- Carries a chiller's water tank (140 N full) and electrical wall. Damp air. 400 a year.
- Datum: cabinet's front left floor corner; x right, y back. Underside at z 336. Side covers at x 2.7 and 397.3, rear panel at y 547.6, front cover at y 1.2. The front cover's louvres reach in to y 10.2 and, as it lifts off, up to z 324.
- Keep clear: the corner to (85, 60). Filter rail welded underneath: x 138–339, y 43–59.
- Supports, M4: (73/357, 115/145), (240, 531); rear panel at x 80/200/320, z 325.2.
- Tank, M4 through a 2 mm tray: (88/228, 74/484). Wall, M4: (326, 100/150/410/500).
- Pipes: 19 at (75, 245), 28 at (140, 370), 22 at (190, 510), 6.35 at (240, 510). A fixed 6.35 tube at (303, 526) turns forward to y 499 above; the deck drops over it.
- Grommets, hole 10: (333, 214/244/274/304), (345, 175), (356, 194), (100, 525).
- M4 earth studs: (360, 224/254/284/314). Pillars 7.1: (368, 180/450).
- Cable ties: (372, 120/269/400), (348, 400); under the tray (150/260, 420), (255, 214).

One folded sheet can hold all these positions, so I punch it from 1.2 mm galvanised steel, which stands the damp without a coat. Side flanges 15 deep and a rear flange 20 deep stiffen it, and the rear one also takes the panel's screws. From x 95 the sheet runs forward to y 3, over the filter's rail, and ends in a 12 mm flange. On the left it stops at y 62, to leave the corner free.

Tank, wall and rear panel screw into tapped collars, which give 2.5 mm of M4 thread with no loose nuts.

The three large pipes pass through 30 mm holes. The bent tube needs a slot of 22 by 42, since the deck is lowered over its forward end.

Cable ties go through pairs of holes, but under the tray through bridges lanced downward, 20 long and 3 high.

Sag under the full tank is to be tested on the first unit.

The model, in CadQuery:

```python
"""Deck."""

import cadquery as cq

W = 400
D = 550
T = 1.2  # sheet, bent at an inside radius of one thickness
RELIEF = 2.5 * T
LIP = 10
FLANGE = 20
TOE = 15
INSET = 12
INNER, REAR = 2 * T + 0.8, D - 2 * T  # the chassis lies inside these
DECK = 336
DECK_TOP = DECK + T
M4_CLEAR = 5
M4_TAP = 4
COLLAR_H = 1.3
COLUMN_W = 85
CORE_X, CORE_L = 215, 260
CORE_FRONT, CORE_BACK = 60, 160
LANE_X = 382
BAY_Y = 510
SUCTION = (190, BAY_Y)
HOT_TEE = (240, BAY_Y)
LIQUID_Y = 526
LINE_REACH = 14
PILLAR_D = 7.1
COIL_X = 148
COIL_R = 105
RISER_X = COIL_X + COIL_R
CAPILLARY_R = 25
DRIER_X = RISER_X + 2 * CAPILLARY_R
POST_Y = BAY_Y + 9
FEED_CLIPS = [(LANE_X, y) for y in (180, 450)]
TANK_X0, TANK_X1, TANK_Y0, TANK_Y1 = 26, 290, 98, 460
TANK_X = (TANK_X0 + TANK_X1) / 2
PUMP_X = 75
TANK_OUT, TRAY_OUT = (PUMP_X, 245), (140, 370)
WALL_X = 314
BOARD_Y = 190
LOAD_TERMINALS = (24, 54, 84, 114)
LOAD_STUDS = [(360, BOARD_Y + x + 10) for x in LOAD_TERMINALS]
GROMMET_HOLE = 10
DECK_GROMMETS = [*[(333, BOARD_Y + x) for x in LOAD_TERMINALS], (345, 175), (356, 194), (100, 525)]
MAINS_TIES, PUMP_TIES, SOLENOID_TIE = [(372, y) for y in (400, 269, 120)], [(x, 420) for x in (150, 260)], (348, 400)
FAN_TIE = (255, 214)
BRIDGE_L = 20
BRIDGE_W = 5
BRIDGE_H = 3
CORE_FLANGES = [CORE_X + side * (CORE_L / 2 + INSET) for side in (-1, 1)]
SCREWS = {
    "core top": [(x, y) for x in CORE_FLANGES for y in (115, 145)],
    "rear deck": [(x, DECK_TOP - INSET) for x in (80, W / 2, W - 80)],
    "post top": [(HOT_TEE[0], POST_Y + INSET)],
    "tank": [(TANK_X + x, y) for y in (TANK_Y0 - 24, TANK_Y1 + 24) for x in (-70, 70)],
    "wall foot": [(WALL_X + INSET, y) for y in (100, 150, 410, 500)],
}


def tie_bars(points):
    """Two holes leave a bar for a cable tie."""
    return [(x + side * M4_CLEAR, y) for x, y in points for side in (-1, 1)]


def tie_bridges(body, points):
    """Straps lanced down from the deck, for cable ties under the tray."""
    half = BRIDGE_L / 2
    form = (
        cq.Workplane("XZ")
        .polyline([(-half, 0), (half, 0), (half - BRIDGE_H, -BRIDGE_H), (BRIDGE_H - half, -BRIDGE_H)])
        .close()
        .extrude(BRIDGE_W / 2, both=True)
    )
    for x, y in points:
        body = body.union(form.translate((x, y, DECK))).cut(form.translate((x, y, DECK_TOP)))
    return body


def tapped_collars(body, places, way):
    length = way * (T + COLLAR_H)
    collars = places.circle((M4_TAP + T) / 2).extrude(length)
    bores = places.circle(M4_TAP / 2).extrude(length)
    return body.union(collars).cut(bores)


left, right, top = INNER, W - INNER, DECK_TOP

# top sheet with a toe down each side
sheet = (
    cq.Workplane("XZ", origin=(0, REAR - FLANGE, 0))
    .moveTo(right, top - TOE)
    .vLineTo(top - 2 * T)
    .tangentArcPoint((-2 * T, 2 * T))
    .hLineTo(left + 2 * T)
    .tangentArcPoint((-2 * T, -2 * T))
    .vLineTo(top - TOE)
    .hLine(T)
    .vLineTo(top - 2 * T)
    .tangentArcPoint((T, T))
    .hLineTo(right - 2 * T)
    .tangentArcPoint((T, -T))
    .vLineTo(top - TOE)
    .close()
    .extrude(REAR - FLANGE - CORE_FRONT - 2)
)

rear_flange = (
    cq.Workplane("YZ", origin=(left + RELIEF, 0, 0))
    .moveTo(REAR, top - FLANGE)
    .vLineTo(top - 2 * T)
    .tangentArcPoint((-2 * T, 2 * T))
    .hLineTo(CORE_FRONT + 2)
    .vLine(-T)
    .hLineTo(REAR - 2 * T)
    .tangentArcPoint((T, -T))
    .vLineTo(top - FLANGE)
    .close()
    .extrude(right - left - 2 * RELIEF)
)

front_flange = (
    cq.Workplane("YZ", origin=(COLUMN_W + LIP, 0, 0))
    .moveTo(CORE_BACK, top)
    .hLineTo(RELIEF + 2 * T)
    .tangentArcPoint((-2 * T, -2 * T))
    .vLineTo(top - INSET)
    .hLine(T)
    .vLineTo(top - 2 * T)
    .tangentArcPoint((T, T))
    .hLineTo(CORE_BACK)
    .close()
    .extrude(right - RELIEF - COLUMN_W - LIP)
)

deck = (
    sheet.union(rear_flange)
    .union(front_flange)
    .copyWorkplane(cq.Workplane("XY", origin=(0, 0, DECK_TOP)))
    .pushPoints([(DRIER_X, LIQUID_Y - 9)])
    .rect(22, 42)
    .cutBlind(-T)
    .pushPoints([TANK_OUT, TRAY_OUT, SUCTION])
    .hole(30, T)
    .pushPoints([HOT_TEE])
    .hole(16, T)
    .pushPoints(DECK_GROMMETS)
    .hole(GROMMET_HOLE, T)
    .pushPoints(tie_bars([*MAINS_TIES, SOLENOID_TIE]))
    .hole(M4_CLEAR, T)
    .pushPoints(LOAD_STUDS)
    .hole(4, T)
    .pushPoints([(x - LINE_REACH, y) for x, y in FEED_CLIPS])
    .hole(PILLAR_D, T)
    .pushPoints(SCREWS["core top"] + SCREWS["post top"])
    .hole(M4_CLEAR, T)
)
deck = tie_bridges(deck, [*PUMP_TIES, FAN_TIE])
deck = tapped_collars(
    deck,
    cq.Workplane("XY", origin=(0, 0, DECK_TOP)).pushPoints(SCREWS["wall foot"] + SCREWS["tank"]),
    -1,
)
deck = tapped_collars(deck, cq.Workplane("XZ", origin=(0, REAR, 0)).pushPoints(SCREWS["rear deck"]), 1)

result = deck
```
